This piece holds a welding torch's bracket out beside a robot's collision sensor. The datum is the centre of the sensor's end face, which is 72 mm across and has four M5 threads on a 56 mm circle, one of them pointing toward the torch. The bracket's foot lies beside the sensor, level with its face and on the same side of this part. It is 30 mm wide, 15 mm thick, of which 12 mm are left under the sunk screw heads, and drilled for four M5 screws at 48 and 66 mm from the datum, 8.5 mm either side of the centre line. Beyond 72 mm the bracket curves upward and needs that space. The torch's weight and the pull of its cable bend the part with up to 8 N m. Spatter reaches it. 500 a year.

The torch must not sag, but the load is small, so a flat 10 mm plate of 6061-T6 does the work. It is milled from a sawn block.

The outline is a disc of 36 mm radius, which covers the sensor's face, and it tapers to a nose that ends at 72 mm, where the bracket begins to rise. The weakest section is at the first row of bracket screws. There the plate is 44 mm wide less two 5 mm threads, and 8 N m gives 8,000 × 6 / (34 × 10²) = 14 MPa.

The sensor's screws pass through 5.5 mm holes. The bracket's M5 threads go through the full 10 mm, of which 8 mm are filled, so its screws come from the sensor's side and no nuts are needed.

The model, in build123d:

```python
"""Torch arm."""

import math
from collections import namedtuple
from build123d import *

def sin(a):
    return math.sin(math.radians(a))


def cos(a):
    return math.cos(math.radians(a))


def tan(a):
    return math.tan(math.radians(a))


def polar(r, a):
    return r * cos(a), r * sin(a)


def ring(pcd, count, first=0):
    return [polar(pcd / 2, first + 360 * k / count) for k in range(count)]


def grid(w, h):
    return [(w / 2, h / 2), (-w / 2, h / 2), (-w / 2, -h / 2), (w / 2, -h / 2)]


def top(z, x=0, y=0):
    return Plane((x, y, z), (1, 0, 0), (0, 0, 1))


STOCK = 3
LEAD_IN = 0.5
DRILL_POINT = 140
Cut = namedtuple("Cut", "kind plane at d depth open over fit through outline pitch point", defaults=(0, 0, 0, 0, False, False, None, 0, DRILL_POINT))
PITCH = {2.5: 0.45, 3: 0.5, 4: 0.7, 5: 0.8, 6: 1, 8: 1.25, 10: 1.5, 12: 1.75, 14: 2}
CLEAR = {3: 3.4, 4: 4.5, 5: 5.5, 6: 6.6, 8: 9, 10: 11, 14: 15.5}


def drilled(plane, at, d, depth, fit=False, over=0):
    return Cut("hole", plane, at, d, depth, over=over, fit=fit, through=True)


def tapped(plane, at, d, depth, through=False, pitch=0, over=0):
    return Cut("tap", plane, at, d, depth, over=over, through=through, pitch=pitch or PITCH[d])


SENSOR_SCREWS = ring(56, 4)
TORCH_ARM, TORCH_ARM_THICK, BRACKET_SCREWS = [(0, 0, 36), (66, -10, 6), (66, 10, 6)], 10, [(57 + x, y) for x, y in grid(18, 17)]
TORCH_ARM_CUTS = dict(sensor=drilled(top(TORCH_ARM_THICK), SENSOR_SCREWS, CLEAR[5], TORCH_ARM_THICK), bracket=tapped(top(TORCH_ARM_THICK), BRACKET_SCREWS, 5, TORCH_ARM_THICK, through=True))


def tangents(arcs, inset=0):
    """For each arc of an outline: where it begins, its middle, where it ends, its centre and its radius."""
    arcs = [(x, y, r - inset) for x, y, r in arcs]
    ways = [math.atan2(b[1] - a[1], b[0] - a[0]) + math.asin((a[2] - b[2]) / math.dist(a[:2], b[:2])) for a, b in zip(arcs, arcs[1:] + arcs[:1])]
    found = []
    for (x, y, r), come, go in zip(arcs, ways[-1:] + ways, ways):
        turn = (go - come) % math.tau if r > 0 else -((come - go) % math.tau)
        found.append((*[(x + r * math.sin(w), y - r * math.cos(w)) for w in (come, come + turn / 2, go)], (x, y), r))
    return found


def contour(arcs, plane=Plane.XY, inset=0):
    corners = tangents(arcs, inset)
    with BuildSketch(plane) as sketch:
        with BuildLine():
            for here, following in zip(corners, corners[1:] + corners[:1]):
                ThreePointArc(*here[:3])
                Line(here[2], following[0])
        make_face()
    return sketch.sketch


def polygon(points, plane=Plane.XZ):
    with BuildSketch(plane) as sketch:
        with BuildLine():
            Polyline(*points, close=True)
        make_face()
    return sketch.sketch


def rod(plane, d, start, end, end_d=None):
    """A round bar or cone on the plane's normal."""
    if end_d is None:
        return Solid.make_cylinder(d / 2, end - start, plane.offset(start))
    return Solid.make_cone(d / 2, end_d / 2, end - start, plane.offset(start))


def block(x0, x1, y0, y1, z0, z1):
    return Solid.make_box(x1 - x0, y1 - y0, z1 - z0, Plane((x0, y0, z0)))


def drill_depth(cut):
    """The full-diameter depth of the drill ahead of a tap."""
    return cut.depth + (0 if cut.through else 2 * cut.pitch)


def removed(cut):
    """What one machined feature takes away."""
    if cut.kind == "flat":
        w, h = cut.outline
        return [cut.plane.location * block(-w / 2, w / 2, -h / 2, h / 2, 0, cut.over)]
    if cut.kind == "pocket":
        return [Solid.extrude(contour(cut.outline, cut.plane.offset(-cut.depth)).face(), cut.plane.z_dir * (cut.depth + cut.over))]
    if cut.kind == "tick":
        slots = [contour([(*p, r) for p in cut.outline], cut.plane.offset(z)).wire() for r, z in ((0.05, 0.05 - cut.depth), (2 * cut.depth, cut.depth))]
        return [Solid.make_loft(slots, ruled=True)]
    if cut.kind == "edge":
        corners = tangents(cut.outline)
        path = [edge for here, following in zip(corners, corners[1:] + corners[:1]) for edge in (Edge.make_three_point_arc(*here[:3]), Edge.make_line(here[2], following[0]))]
        start, along = path[1] @ 0, path[1] % 0
        wedge = polygon([(-cut.depth, 0), (cut.depth, -2 * cut.depth), (cut.depth, 0)], Plane(start, along.cross(Vector(0, 0, 1)), -along))
        return [cut.plane.location * Solid.sweep(wedge.face(), Wire(path[1:] + path[:1] if cut.through else path[1:-2]))]
    r, low, high = cut.d / 2, -cut.depth, cut.over
    if cut.kind == "backface":
        low, high = low - STOCK - 1, low
    if cut.kind == "spigot":
        points = [(r, low), (cut.open / 2, low), (cut.open / 2, 0), (r - LEAD_IN, 0), (r, -LEAD_IN)]
    elif cut.kind in ("rim", "mouth"):
        out = cut.depth if cut.kind == "rim" else -cut.depth
        points = [(r - out, 0), (r + out, 2 * low), (r + out, 0)]
    elif cut.kind == "groove":
        points = [(cut.open / 2, low), (r, low), (r, 0), (cut.open / 2, 0)]
    elif cut.kind == "seat" and cut.fit and not cut.through:
        points = [(0, low), (r, low), (r, -LEAD_IN), (r + LEAD_IN, 0), (0, 0)]
    elif cut.kind == "tap" and not cut.through:
        core, end = round(cut.d - cut.pitch + 0.01, 1) / 2, -drill_depth(cut)
        points = [(0, end - core / tan(DRILL_POINT / 2)), (core, end), (core, low), (r, low), (r, high), (0, high)]
    elif cut.kind == "hole" and not cut.through:
        points = [(0, low - r / tan(cut.point / 2)), (r, low), (r, high), (0, high)]
    else:
        points = [(0, low), (r, low), (r, high), (0, high)]
    tool = Solid.revolve(polygon(points).face(), 360, Axis.Z)
    return [cut.plane.location * Pos(x, y) * tool for x, y in cut.at]


def machine(*tables):
    """Cuts the listed faces, seats, pockets and holes into the part that is being built."""
    for table in tables:
        for cut in table.values():
            add(removed(cut), mode=Mode.SUBTRACT, clean=False)


def pierce(plane, at, d, start, end):
    add([rod(Plane(plane.location * Pos(*p)), d, start, end) for p in at], mode=Mode.SUBTRACT)


def plate(arcs, thickness, holes, *tables, slots=()):
    with BuildPart() as piece:
        extrude(contour(arcs), thickness, dir=(0, 0, 1))
        for at, d in holes:
            pierce(Plane.XY, at, d, 0, thickness)
        for slot in slots:
            extrude(contour(slot), thickness, dir=(0, 0, 1), mode=Mode.SUBTRACT)
        machine(*tables)
    return piece.part


result = plate(TORCH_ARM, TORCH_ARM_THICK, [], TORCH_ARM_CUTS)
```
